A small steel case on the floor frame of a motion platform holds a 24 V circuit board. It needs a lid that keeps dust and dropped screws off the board and comes away for service.

From the middle of the opening, the case's outside reaches 90 mm each way across and 121.5 mm each way lengthwise. Its two long walls end in flanges, 18 mm wide, turned inward and level; the end walls finish flush with them. Under the flanges are four M4 nuts, 80 mm out across and 90 mm out lengthwise.

The lid carries nothing but a hand resting on it. It sits indoors under the machine's skirt, and the tallest parts on the board stay below the flanges. We build 40 a year.

The case already has level flanges to close against, so a flat plate will do. A folded rim would stiffen it and shed more dust, but it would add four bends and need room around the case, and the only load is a hand.

I cut it by laser from 1.5 mm DC01 and powder coat it. It measures 180 x 243 mm, the case's own outside, so it covers the top edges of the end walls and nothing overhangs to catch a cable. The corners are rounded to 4 mm, since people will handle it.

Four 4.5 mm holes pass the M4 screws with 0.25 mm a side, enough for the scatter of a folded case. There is no seal. The lid keeps out dirt that falls, but not fine dust or water.

The model, in build123d:

```python
"""Case lid."""

import math
from build123d import *

SHEET = 1.5
CASE_L = 240
CASE_W = 180
CASE_FLANGE = 18
LID_SCREWS = (CASE_W - CASE_FLANGE - 2, 180)
Z = Vector(0, 0, 1)
STANDING = (Align.CENTER, Align.CENTER, Align.MIN)


def outline(corners, plane=Plane.XY):
    """A face through corners (u, v) or (u, v, radius)."""
    points = [Vector(*corner[:2]) for corner in corners]
    ends, edges = [], []
    for k, corner in enumerate(corners):
        back, on = ((points[j % len(points)] - points[k]).normalized() for j in (k - 1, k + 1))
        radius, half = (corner[2] if len(corner) > 2 else 0), math.radians(back.get_angle(on)) / 2
        ends.append([points[k] + way * (radius / math.tan(half)) for way in (back, on)])
        if radius:
            crown = points[k] + (back + on).normalized() * (radius / math.sin(half) - radius)
            edges.append(Edge.make_three_point_arc(ends[k][0], crown, ends[k][1]))
    edges += [Edge.make_line(a[1], b[0]) for a, b in zip(ends, ends[1:] + ends[:1]) if (a[1] - b[0]).length > 1e-6]
    return Face(Wire.combine(edges)[0]).moved(plane.location)


def grid(length, width=None):
    return [(i * length / 2, j * (width or length) / 2) for i in (-1, 1) for j in (-1, 1)]


def oblong(length, width, radius=0):
    return [(i * length / 2, j * width / 2, radius) for i, j in ((-1, -1), (1, -1), (1, 1), (-1, 1))]


corners = oblong(CASE_W, CASE_L + 2 * SHEET, 4)
thickness = SHEET
holes = [(x, y, 4.5) for x, y in grid(*LID_SCREWS)]

with BuildPart() as part:
    extrude(outline(corners), amount=thickness, dir=Z)
    for x, y, d in holes:
        with Locations((x, y)):
            Cylinder(d / 2, thickness, align=STANDING, mode=Mode.SUBTRACT)

result = part.part
```
